- Keeps a waist belt and its loose tail together beside a belly pad's sleeve, so that the tail cannot flap or catch.
- Belt and tail are 38 mm wide. Together they stand up to 6.2 mm thick, and must slide through when the belt is adjusted.
- Datum: the pad's middle. The sleeve ends 56 mm out, and the pad's bound edge begins 70 mm out.
- It is sewn to the pad's face, behind the belt.
- Load: a tug on the tail by hand.
- One on each side, 600 a year.

Between the sleeve and the pad's binding there are 14 mm, so the keeper is a loop 13 mm wide. Narrow polyester webbing comes with finished edges and only has to be cut to length, which is less work than hemming a strip of cloth.

The loop is flat over 39 mm in front and 6.6 mm deep inside. That leaves 0.4 mm over the thickest stack, so belt and tail slide but stay together. The corners turn at 1.25 mm radius.

Both ends are turned in behind the belt by 19 mm and nearly meet, 1 mm apart. The whole back of the loop can thus be sewn to the pad, with no raw end outside. That takes a length of 96 mm, measured along the middle of the webbing, which keeps its length in the bends. The program's flat blank is measured along the inner face and comes to only 93 mm, so the webbing must not be cut to that.

The model, in CadQuery:

```python
"""Belt keeper.

The origin is the middle of the loop's front, on its inner face: 62.5 mm to one side of the pad's middle and 7.6 mm off the pad's face.
x runs across the pad, y up and z away from the wearer.
"""

import cadquery as cq

CLOTH = 1  # flame-retardant cotton of 320 g/m2 with its interfacing
LINING = 0.5  # spacer mesh
FOAM = 6  # EVA
PAD = LINING + FOAM + CLOTH
TAPE = 1  # webbing, binding, reflective tape and each half of a hook-and-loop fastener
DOUBLED = TAPE + 0.1  # from a strap to the end that is sewn back on it
WEBBING_W = 38
STOP_R = 1.5
KEEPER_W = 13  # a loop round belt and tail on each side of the sleeve
UPPER_TAIL = 2 * DOUBLED + 2 * STOP_R  # from the belt to the left tail, which lies over the right one's turned end
BELT_LOOP_R = 1.25  # at the edges of sleeve and keepers

BELLY_SLEEVE_AT = PAD + 2 * TAPE + UPPER_TAIL + 0.4


def belt_loop(width, under):
    """Webbing, as thick as the cloth, round the front belt and its tail, with so much turned under at each edge."""
    flat = WEBBING_W + 1
    height = flat + 2 * BELT_LOOP_R
    depth = BELLY_SLEEVE_AT - PAD - CLOTH
    inside = (
        cq.Workplane("XY")
        .box(width, height, depth)
        .edges("|X")
        .fillet(BELT_LOOP_R)
        .translate((0, 0, -depth / 2))
    )
    gap = (
        cq.Workplane("XY")
        .box(width, flat - 2 * under, CLOTH)
        .translate((0, 0, -depth - CLOTH / 2))
    )
    return (
        cq.Workplane("XY")
        .box(width, height + 2 * CLOTH, depth + 2 * CLOTH)
        .edges("|X")
        .fillet(BELT_LOOP_R + CLOTH)
        .translate((0, 0, -depth / 2))
        .cut(inside)
        .cut(gap)
    )


result = belt_loop(KEEPER_W, WEBBING_W / 2)
```
